Two cable connectors need a mount inside a robot's elbow, where a fitter can unplug them from behind. Their bodies are 19 × 8 and 25 × 8 mm, with M3 ear screws 28 and 34 mm apart, and they lie 39 and 27 mm below the axis of a 19 mm cable liner, which is the datum.

The mount rests on two spacers with M4 threads, 31 mm to either side of the liner. A support bar, 74 mm wide and 30 mm high, is screwed on over it. It goes in with the liner already in place, through a rear opening whose lower edge is 41 mm below the liner's axis and 58 mm wide, widening upward. Plugging pushes with 40 N. The elbow is closed and dry; 1,000 a year are needed.

The low connector brings the plate's edge to 47 mm below the liner, but the opening ends at 41 mm. So the plate must pass it raised and then drop into place. I make the liner's hole a slot, 22 mm wide and 30 mm high: raised by 8 mm, the plate clears the sill by 2 mm and the liner still has 1.5 mm.

It is 2 mm DC01, laser-cut and zinc-plated. Plugging from behind pushes it away from the support bar and bends it about the spacers, so 40 N on the lower connector acts 39 mm away. Beside the slot and the two 4.5 mm screw holes 43 mm of width are left there, and 1560/(43 × 2²/6) = 54 MPa is harmless.

The M3 threads are tapped straight into the sheet, which gives four turns and saves loose nuts behind it. The outline narrows to 40 mm at the bottom to follow the opening.

CAD program (build123d, mm):

```python
"""Elbow connector plate."""

import math
from collections import namedtuple
from build123d import *

STOCK = 3  # left on a casting's machined faces
LEAD = 0.5  # lead-in of seats, spigots and shaft ends
RAMP, RAMP_ANGLE, RAMP_ROUND = 1.6, 20, 0.4  # lead-in for an O-ring, ISO 3601-2: length, degrees, radius of its edges
RAMP_WIDE = RAMP * math.tan(math.radians(RAMP_ANGLE))
PITCH = {3: 0.5, 4: 0.7, 5: 0.8, 6: 1, 8: 1.25, 10: 1.5, 12: 1.75, 16: 2}
CUT = Mode.SUBTRACT
WAYS = {"+X": (1, 0, 0), "-X": (-1, 0, 0), "+Y": (0, 1, 0), "-Y": (0, -1, 0), "+Z": (0, 0, 1), "-Z": (0, 0, -1)}
Seat = namedtuple("Seat", "name at d depth cored fit above ramp", defaults=(0, 0, False, STOCK + 1, False))
Rim = namedtuple("Rim", "name at inner outer above corner", defaults=(0,))
Flat = namedtuple("Flat", "name at length width corner above", defaults=(10, STOCK + 3))
Holes = namedtuple("Holes", "name at spots d depth sink reamed cone blind", defaults=(None, False, 0, False))  # sink: counterbore (d, depth); cone: countersink
Taps = namedtuple("Taps", "name at spots d depth through pitch", defaults=(False, None))


def facing(way, x=0, y=0, z=0):
    return Plane((x, y, z), x_dir=(0, 1, 0) if "X" in way else (1, 0, 0), z_dir=WAYS[way])


def corners(length, width):
    return [(a * length / 2, b * width / 2) for a, b in ((1, 1), (-1, 1), (-1, -1), (1, -1))]


def spun(points):
    """A solid of revolution about z, from (radius, z)."""
    return Solid.revolve(Face(Wire.make_polygon([(r, 0, z) for r, z in points])), 360, Axis.Z)


def tap_drill(taps):
    """Pitch, drill diameter and drilled depth."""
    pitch = taps.pitch or PITCH[taps.d]
    return pitch, round(taps.d - pitch + 0.01, 1), taps.depth + 2 * pitch


def cutter(f):
    """The metal that one feature takes away."""
    if isinstance(f, Flat):
        outline = Face.make_rect(f.length, f.width)
        return [f.at * Solid.extrude(outline.fillet_2d(f.corner, outline.vertices()), (0, 0, f.above))]
    if isinstance(f, Rim):
        return [barrel(f.at, [(f.inner / 2, 0), (f.outer / 2, 0), (f.outer / 2, f.above), (f.inner / 2, f.above)], {k: f.corner for k in (0, 1) if f.corner})]
    r = f.d / 2
    if isinstance(f, Seat) and f.ramp:
        side = [(0, -f.depth), (r, -f.depth), (r, -RAMP), (r + RAMP_WIDE, 0), (r + RAMP, 0), (r + RAMP, 0.2), (0, 0.2)]
        return [barrel(f.at, side, {2: RAMP_ROUND, 3: RAMP_ROUND})]
    if isinstance(f, Seat):
        mouth = [(r, -LEAD), (r + LEAD, 0), (r + LEAD, 0.01), (0, 0.01)] if f.fit else [(r, f.above), (0, f.above)]
        return [f.at * spun([(0, -f.depth), (r, -f.depth), *mouth])]
    if isinstance(f, Taps) and not f.through:
        _, drill, deep = tap_drill(f)
        side = [(0, -deep - 0.18 * drill), (drill / 2, -deep), (drill / 2, -f.depth), (r, -f.depth), (r, 0.2)]
    elif isinstance(f, Holes) and f.blind:
        side = [(0, -f.depth - 0.3 * f.d), (r, -f.depth), (r, 0.2)]
    elif isinstance(f, Holes) and f.cone:
        side = [(0, -f.depth - 0.2), (r, -f.depth - 0.2), (r, r - f.cone / 2), (f.cone / 2 + 0.2, 0.2)]
    elif isinstance(f, Holes) and f.sink:
        side = [(0, -f.depth - 0.2), (r, -f.depth - 0.2), (r, -f.sink[1]), (f.sink[0] / 2, -f.sink[1]), (f.sink[0] / 2, 0.2)]
    else:
        side = [(0, -f.depth - 0.2), (r, -f.depth - 0.2), (r, 0.2)]
    return [f.at.location * Pos(x, y) * spun([*side, (0, 0.2)]) for x, y in f.spots]


def machine(*features):
    for feature in features:
        add(cutter(feature), mode=CUT, clean=False)


def outline(points, radius=0):
    """A flat face that looks up, with its corners rounded."""
    face = Face(Wire.make_polygon(points))
    if face.normal_at().Z < 0:
        face = Face(Wire.make_polygon(points[::-1]))
    return face.fillet_2d(radius, face.vertices()) if radius else face


def panel(x0, x1, y0, y1, radius=0):
    return outline([(x0, y0), (x1, y0), (x1, y1), (x0, y1)], radius)


def barrel(plane, points, rounds):
    """A drum about the plane's normal from (radius, height); rounds: {corner's number: radius}."""
    face = Face(Wire.make_polygon([(r, 0, h) for r, h in points]))
    for k, radius in rounds.items():
        face = face.fillet_2d(radius, [face.vertices().sort_by_distance((points[k][0], 0, points[k][1]))[0]])
    return plane * Solid.revolve(face, 360, Axis.Z)


Sheet = namedtuple("Sheet", "thick face holes drilled", defaults=((),))  # holes: (diameter, spots), cut with the outline
SKIN = 2


def less(face, *openings):
    return face.cut(*openings).faces()[0]


Coupler = namedtuple("Coupler", "rows pitch long wide under over screws")
WRIST_POWER_COUPLER = Coupler((6, 6), 3, 19, 8, 13, 12, 28)
WRIST_SIGNAL_COUPLER = Coupler((8, 8), 3, 25, 8, 13, 12, 34)


def coupler_window(coupler, spot):
    return Pos(spot) * outline(corners(coupler.long + 0.6, coupler.wide + 0.6), 1)


def coupler_taps(plane, thick, couplers):
    return Taps("connectors", plane, [(x + side * coupler.screws / 2, y) for coupler, (x, y) in couplers for side in (-1, 1)], 3, thick, True)


PILLAR_SPOTS = [(-31, 0), (31, 0)]
ELBOW_COUPLERS = [(WRIST_POWER_COUPLER, (0, -39)), (WRIST_SIGNAL_COUPLER, (0, -27))]
ELBOW_PANEL_LIFT = 8  # their plate passes the rear opening so much higher, with the liner in its slot
ELBOW_PANEL_TAPS = coupler_taps(facing("+Z", z=SKIN), SKIN, ELBOW_COUPLERS)
ELBOW_PANEL = Sheet(SKIN, less(outline([(-20, -47), (20, -47), (37, -20), (37, 15), (-37, 15), (-37, -20)], 3), panel(-11, 11, -11 - ELBOW_PANEL_LIFT, 11, 10),
                               *(coupler_window(*pair) for pair in ELBOW_COUPLERS)), [(4.5, PILLAR_SPOTS)], [ELBOW_PANEL_TAPS])


def sheet(shape, *features):
    with BuildPart() as plate:
        with BuildSketch():
            add(shape.face)
            for d, spots in shape.holes:
                with Locations(*spots):
                    Circle(d / 2, mode=CUT)
        extrude(amount=shape.thick)
        machine(*shape.drilled, *features)
    return plate.part


result = sheet(ELBOW_PANEL)
```
